This bracket hangs under a quadcopter's belly plate and holds what lies round the battery. Datum: rotor centre, on the floor; nose toward -y, millimetres.

- Plate underside z 33; M3 screws from above at (±8, -37) and (0, -47). Screw heads 5.7 across hang below it at (±12, -29).
- Battery 32 wide, z 1 to 30: stop its front at y 2, leaving room ahead for its leads. A strap 15 wide and 1 thick runs round it, centred on y 16, out to x 17 and -18.3.
- Flow module 30 square, looking down, top face z 12, centre (0, -42), M2 holes 24 apart; its cable comes from behind.
- Floor sensor at (-30, 6), mounting face z 12.5; two 4.4 bosses, 1.7 high, 8.5 ahead of and behind its centre, with 2.2 screws from above.
- Battery connector, 8 x 15.6 x 17: centre x 24, z 9.5, rear end y 20. It takes 40 N along y. Two 3.2 leads leave rearward and rise beside the battery.
- Blades sweep above z 34.
- Supports the nose when the battery is out.
- Five a year.

Five neighbours at different heights call for one branching piece, so I sinter it in PA12, which needs no supports or tooling.

A 2.5 mm wall drops from a 6 mm flange that holds the M3 inserts. A skid and a rib run back from the wall to y 2. The rib's end stops the battery, and the 24 mm between wall and battery leaves room for its leads. The skid also stands on the floor. A window in the wall passes the flow module's cable, and two fork arms take that module's M2 inserts.

The connector is glued with epoxy into a cradle open to the side: a shoulder behind it takes the push of plugging in, and the glue takes the pull of unplugging. Its arm is a web 12 mm high and 2.5 mm thick. At 40 N the offsets of 15.5 and 5.25 mm give about 10 + 17 + 1 = 28 MPa, under nylon's 45 MPa or so. Knees brace the arm at flange and cradle. The rib along its top ends in a hook that keeps the leads by the battery.

The model, in CadQuery:

```python
"""Belly bracket. Battery stop and front skid, with a fork for the flow module, an outrigger for the down sonar and an arm that holds the XT60 plug and its leads. Built in the robot's frame."""

import cadquery as cq

FRAME_Z = 58
TAPPING_CLEAR = 2.4
LEAD_IN = 0.3
STANDOFF_X = 12
STANDOFF_Y = 29
STANDOFF_L = 23
BELLY_T = 2
BELLY_FRONT = -52
NOSE_W = 28
BELLY_TOP = FRAME_Z - STANDOFF_L
BELLY_Z = BELLY_TOP - BELLY_T
BRACKET_SCREWS, TRUSS_FOOT = [(-8, -37), (8, -37)], (0, -47)  # M3 screws from above; the last also holds the foot of a truss on the plate
BATTERY_W = 32
BATTERY_L = 60
BATTERY_R = 2.5
BATTERY_Y = 32  # set back to balance the weight at the nose
BATTERY_FRONT = BATTERY_Y - BATTERY_L / 2
XT60_T = 8
XT60_W = 15.6
XT60_Y = 3
XT60_Z = 9.5
XT60_PLUG_L = 17
XT60_X = 24
XT60_REAR = XT60_Y + XT60_PLUG_L
MAIN_LEAD_D = 3.2
HORN_D = 22
HORN_SCREW_R = 8.5
SPIGOT_HOLE = 4.9
SPIGOT_ROOM = 2
DOWN_SONAR = (-30, 6, 12.5)
FLOW_W, FLOW_PITCH, FLOW_Y, FORK_Z, FORK_H, FORK_GAP = 30, 24, -42, 12, 7, 17
BRACKET_Y, BRACKET_WALL, FLANGE_T, DOWN_PAD_T, OUTRIGGER_H = -22, 2.5, 6, 3.5, 9
PLUG_ARM_W, PLUG_ARM_TOP, CRADLE_L, CRADLE_WALL, GLUE_GAP, LEAD_HOOK = 7, 31, 10, 1.5, 0.2, (4.2, 24.5, 35)  # the hook: depth, front and rear of its gap
PLUG_ARM_ROOT, PLUG_ARM_BLEND = -33, -42  # the arm runs this far forward beside the flange, which narrows again from there
SIDES = (-1, 1)
STANDOFF_PLACES = [(sx * STANDOFF_X, sy * STANDOFF_Y) for sy in SIDES for sx in SIDES]

wall_front, nose = BRACKET_Y - BRACKET_WALL, FLOW_Y - FLOW_W / 2
sonar_x, sonar_y, sonar_z = DOWN_SONAR
arm_w, web_x = (BATTERY_W - FORK_GAP) / 2, -BATTERY_W / 2 - 1.5 - BRACKET_WALL
seat_x, seat_h = XT60_X - XT60_T / 2, XT60_W + 2 * GLUE_GAP
arm_x, cradle_top, cradle_rear = seat_x - BRACKET_WALL, XT60_Z + seat_h / 2 + CRADLE_WALL, XT60_REAR + CRADLE_WALL
hook_depth, hook_front, hook_rear = LEAD_HOOK

# wall
window = (
    cq.Workplane("XZ", origin=(0, BRACKET_Y, 16))
    .rect(FORK_GAP - 3, 14)
    .extrude(BRACKET_WALL)
    .edges("|Y")
    .fillet(3)
)
bracket = (
    cq.Workplane("XY", origin=(0, wall_front, 0))
    .box(BATTERY_W, BRACKET_WALL, BELLY_Z, centered=(True, False, False))
    .cut(window)
)

# skid, and the rib that stops the battery and leaves room for its leads
skid_l = BATTERY_FRONT - BRACKET_Y
skid = cq.Workplane("XY", origin=(0, BRACKET_Y, 0)).box(
    BATTERY_W, skid_l, BRACKET_WALL, centered=(True, False, False)
)
stop = cq.Workplane("XY", origin=(-BATTERY_W / 2 + 2 * BATTERY_R, BRACKET_Y, 0)).box(
    BRACKET_WALL, skid_l, sonar_z + OUTRIGGER_H, centered=(True, False, False)
)
bracket = bracket.union(skid).union(stop)

flange_z = BELLY_Z - FLANGE_T
arm_root = (  # root of the plug's arm
    cq.Workplane("XY", origin=(0, 0, flange_z))
    .polyline([
        (0, PLUG_ARM_BLEND),
        (NOSE_W / 2 - 1, PLUG_ARM_BLEND),
        (seat_x, PLUG_ARM_ROOT),
        (seat_x, wall_front),
        (0, wall_front),
    ])
    .close()
    .extrude(FLANGE_T)
)
standoffs = (
    cq.Workplane("XY", origin=(0, 0, flange_z))
    .pushPoints(STANDOFF_PLACES[:2])
    .circle(3.5)
    .extrude(FLANGE_T)
)
flange = (
    cq.Workplane("XY", origin=(0, BELLY_FRONT, flange_z))
    .box(NOSE_W - 2, wall_front - BELLY_FRONT, FLANGE_T, centered=(True, False, False))
    .edges("|Z")
    .edges("<Y")
    .fillet(6)
    .union(arm_root)
    .cut(standoffs)
)
bracket = bracket.union(flange)

fork_l = wall_front - nose + 0.5
fork = (
    cq.Workplane("XY", origin=(0, wall_front - fork_l / 2, FORK_Z))
    .pushPoints([(s * (FORK_GAP + arm_w) / 2, 0) for s in SIDES])
    .rect(arm_w, fork_l)
    .extrude(FORK_H)
    .edges("|Z")
    .edges("<Y")
    .fillet(1.5)
)
bracket = bracket.union(fork)

# outrigger
outrigger = (
    cq.Workplane("XY", origin=(0, 0, sonar_z))
    .polyline([
        (-BATTERY_W / 2, wall_front),
        (-BATTERY_W / 2, BRACKET_Y),
        (web_x + BRACKET_WALL, BRACKET_Y),
        (web_x + BRACKET_WALL, sonar_y),
        (web_x, sonar_y),
        (web_x, wall_front),
    ])
    .close()
    .extrude(OUTRIGGER_H)
)
gusset = (
    cq.Workplane("XY", origin=(0, 0, sonar_z))
    .polyline([(web_x, wall_front), (web_x, sonar_y), (sonar_x - 8, sonar_y - 6)])
    .close()
    .extrude(DOWN_PAD_T)
)
horn = cq.Workplane("XY", origin=DOWN_SONAR).circle(HORN_D / 2).extrude(DOWN_PAD_T)
ears = (
    cq.Workplane("XY", origin=DOWN_SONAR)
    .slot2D(2 * HORN_SCREW_R + SPIGOT_HOLE + 3, SPIGOT_HOLE + 3, 90)
    .extrude(DOWN_PAD_T)
)
bracket = bracket.union(outrigger).union(gusset.union(horn).union(ears))

# web of the plug's arm
web = (
    cq.Workplane("XY", origin=(0, 0, cradle_top))
    .polyline([
        (BATTERY_W / 2, wall_front),
        (seat_x, wall_front),
        (seat_x, cradle_rear),
        (arm_x, cradle_rear),
        (arm_x, BRACKET_Y),
        (BATTERY_W / 2, BRACKET_Y),
    ])
    .close()
    .extrude(PLUG_ARM_TOP - cradle_top)
)
bracket = bracket.union(web)

# its knees, to the flange and to the cradle
cradle_front = XT60_REAR - CRADLE_L
flange_knee = (
    cq.Workplane("YZ", origin=(arm_x, 0, 0))
    .polyline([(PLUG_ARM_ROOT, flange_z), (wall_front, cradle_top), (wall_front, flange_z)])
    .close()
    .extrude(BRACKET_WALL)
)
cradle_knee = (
    cq.Workplane("YZ", origin=(arm_x, 0, 0))
    .polyline([
        (XT60_Y, cradle_top),
        (cradle_front, cradle_top - cradle_front + XT60_Y),
        (cradle_front, cradle_top),
    ])
    .close()
    .extrude(BRACKET_WALL)
)
bracket = bracket.union(flange_knee).union(cradle_knee)

# its rib ends in a hook, which keeps both leads against the battery's side
rib_z = PLUG_ARM_TOP - BRACKET_WALL
rib_brace = (
    cq.Workplane("XY", origin=(0, 0, rib_z))
    .polyline([(arm_x - 10, BRACKET_Y), (arm_x, BRACKET_Y), (arm_x, BRACKET_Y + 10)])
    .close()
    .extrude(BRACKET_WALL)
)
lead_gap = (
    cq.Workplane("XY", origin=(arm_x, (hook_front + hook_rear) / 2, rib_z))
    .rect(2 * hook_depth, hook_rear - hook_front)
    .extrude(BRACKET_WALL)
    .edges("|Z")
    .fillet(MAIN_LEAD_D / 2)
)
rib = (
    cq.Workplane("XY", origin=(arm_x, wall_front, rib_z))
    .box(PLUG_ARM_W, hook_rear + 2 - wall_front, BRACKET_WALL, centered=False)
    .edges("|Z")
    .edges(">X")
    .fillet(4)
    .union(rib_brace)
    .cut(lead_gap)
)
bracket = bracket.union(rib)

# cradle for the plug, open to the side; it stands on the floor when the battery is out
cradle = cq.Workplane("XY", origin=(arm_x, cradle_front, 0)).box(
    BRACKET_WALL + XT60_T, CRADLE_L + CRADLE_WALL, cradle_top, centered=False
)
lower = [(-XT60_T / 2, -seat_h / 2), (XT60_T / 2 - LEAD_IN, -seat_h / 2), (XT60_T / 2, -seat_h / 2 - LEAD_IN)]
seat = (
    cq.Workplane("XZ", origin=(XT60_X, XT60_REAR, XT60_Z))
    .polyline([*lower, *[(x, -z) for x, z in reversed(lower)]])
    .close()
    .extrude(CRADLE_L)
)
# way for the leads, inside the shoulder that takes the push
lead_way = cq.Workplane("XY", origin=(seat_x + CRADLE_WALL, XT60_REAR, XT60_Z)).box(
    XT60_T, CRADLE_WALL, seat_h - 2 * CRADLE_WALL, centered=(False, False, True)
)
bracket = bracket.union(cradle).cut(seat).cut(lead_way)

bracket = (
    bracket
    .copyWorkplane(cq.Workplane("YX", origin=DOWN_SONAR))
    .rarray(2 * HORN_SCREW_R, 1, 2, 1)
    .cboreHole(TAPPING_CLEAR, SPIGOT_HOLE, SPIGOT_ROOM, DOWN_PAD_T)
    .copyWorkplane(cq.Workplane("XY", origin=(0, 0, BELLY_Z)))
    .pushPoints([*BRACKET_SCREWS, TRUSS_FOOT])
    .cskHole(4, 4 + 2 * LEAD_IN, 90, FLANGE_T)  # M3 inserts
    .copyWorkplane(cq.Workplane("YX", origin=(0, FLOW_Y, FORK_Z)))
    .rarray(FLOW_PITCH, FLOW_PITCH, 2, 2)
    .cskHole(3, 3 + 2 * LEAD_IN, 90, 5.5)  # M2 inserts
)

result = bracket
```
